- Keeps a chain sprocket at its distance from a wheel disc; five sit round each such wheel.
- Faces to be held 76 mm apart.
- An M8 bolt runs through each, on a 166 mm circle.
- The sprocket is centred by the hub with 0.15 mm of play all round. The spacers pass on the torque, 60 N m at peak, in both directions, and carry the chain's pull, which acts 109 mm from the wheel's axis.
- The chain's inner edge runs 103 mm from the wheel's axis, the hub's flange 45 mm.
- Wheel mass should stay low. Indoor use.
- Five a year.

For the torque each bolt passes on 60/0.083/5 = 145 N sideways. The chain pulls with 60/0.109 = 550 N, and the columns yield less than the hub's play, so each also carries 550/5 = 110 N of that. Where the two line up, it is 255 N. Across a 76 mm gap that bends the bolted column by 255 × 0.038 = 9.7 N m at each end, so the spacer has to be a firm column and not just a loose sleeve.

A 16 mm bar with a 9 mm bore does it. The bending stress is about 34 MPa at the end faces, which the chamfers narrow to 15 mm, and a clamping force near 3.8 kN keeps them fully closed, which an M8 bolt gives easily. The bore clears the bolt by 1 mm, and 16 mm stays well away from chain and hub.

The clamping weighs more than the bending: an M8 bolt of class 8.8, fully tightened, gives about 17 kN, or 17000/113 = 150 MPa on the end faces. Together that is 184 MPa. Aluminium 6061-T6 yields at 240 MPa or more, so it holds, and it weighs a third of steel. The spacers are turned from bar. The length matters most: all five must match, or the sprocket wobbles, so they are faced to the same stop. The outer edges have 0.5 mm chamfers. They are painted on the outside only: the end faces stay bare, as paint there would upset the length and settle under the bolts.

CAD program (FreeCAD, mm):

```python
"""Long spacer."""

import FreeCAD as App
import Part
from FreeCAD import Vector

SIDES = LEFT, RIGHT = -1, 1
CLEARANCE = {3: 3.4, 4: 4.5, 5: 5.5, 6: 6.6, 8: 9, 12: 13.5}  # ISO 273, medium
EDGE = 0.5  # chamfer of turned pieces
BOX = 500
HALF = BOX / 2
TYRE_W = 20
TYRE_OUT = 100
DISC_WEB = 8
WEB_OUT = TYRE_OUT + (TYRE_W - DISC_WEB) / 2
SPROCKET_SPACER_D = 16
WHEEL_SPROCKET_T = 6
TEETH_Z = 45
PLATE_T = 8
CASE_H = {LEFT: 36, RIGHT: 32}
STANDOFF_L = 72
DRIVE_X = {LEFT: -HALF - CASE_H[LEFT] - PLATE_T, RIGHT: HALF + STANDOFF_L}
CHAIN_OUT = {side: side * (DRIVE_X[side] - TEETH_Z) - HALF for side in SIDES}
SPROCKET_SPACER_L = {side: WEB_OUT - CHAIN_OUT[side] - WHEEL_SPROCKET_T / 2 for side in SIDES}
d = SPROCKET_SPACER_D
bore = CLEARANCE[8]
length = SPROCKET_SPACER_L[RIGHT]
edge = EDGE

part = Part.makeCylinder(d / 2, length)
part = part.makeChamfer(edge, [e for e in part.Edges if isinstance(e.Curve, Part.Circle)])
part = part.cut(Part.makeCylinder(bore / 2, length + 2, Vector(0, 0, -1)))

result = part
Part.show(result)
```
